- Holds two sealed 6800 ball bearings (10 × 19 × 5), side by side, at each end of a robot's two brush rollers: 6,000 a year.
- Datum: inner face of the end plate; depth runs inward along the roller's axis.
- The plate has a 17 mm hole on the axis and three fixing points on a 35 mm circle.
- The roller's tube, bore 32, begins at depth 6 and turns.
- The shaft is 10 in diameter, grows to 12.6 at depth 10 and to 14 at depth 14. The roller's driving socket begins at depth 16.
- Worst load: a belt pull of 130 N at stall, 10 outboard of the datum.
- Grit and dirty water about.

The bearings sit 5 mm apart and the belt pulls outside them, so the outer one takes 130 × 17.5 / 5 = 455 N. Both need one true bore. I turn the housing from 6061 bar and bore the 19 mm seat in the same clamping as the flange face.

The seat is 10 deep and ends at a lip with a 16.4 mm hole. The lip stops the outer ring and clears the shaft's 12.6 mm collar. On the other side the plate's 17 mm hole is smaller than the bearings, so the plate keeps them in without a retaining ring. Both holes leave a gap round the shaft, so only the bearings' own seals keep grit and water out: they must be 6800-2RS, not open ones.

Room is tight. The 44 mm flange is 5 thick and ends 1 mm short of the roller. The nose, 26 across, reaches into the tube with 3 mm to spare all round and stops at depth 13, before the socket. The flange itself is tapped M3, because nuts behind it would touch the roller.

CAD program (CadQuery, mm):

```python
"""Bearing housing."""

import math
import cadquery as cq

HOUSING_HOLES = [(17.5 * math.cos(a), 17.5 * math.sin(a)) for a in map(math.radians, (90, 210, 330))]

HOUSING = [(9.9, 0), (22, 0), (22, 5), (13, 5), (13, 12.5), (12.5, 13), (8.2, 13), (8.2, 10), (9.5, 10), (9.5, 0.4)]  # for two bearings 6800; z runs inward from the plate

housing = (
    cq.Workplane("XZ")
    .polyline(HOUSING)
    .close()
    .revolve(360, (0, 0, 0), (0, 1, 0))
)
holes = cq.Workplane("XY").pushPoints(HOUSING_HOLES).circle(3 / 2).extrude(5)
housing = housing.cut(holes)

result = housing
```
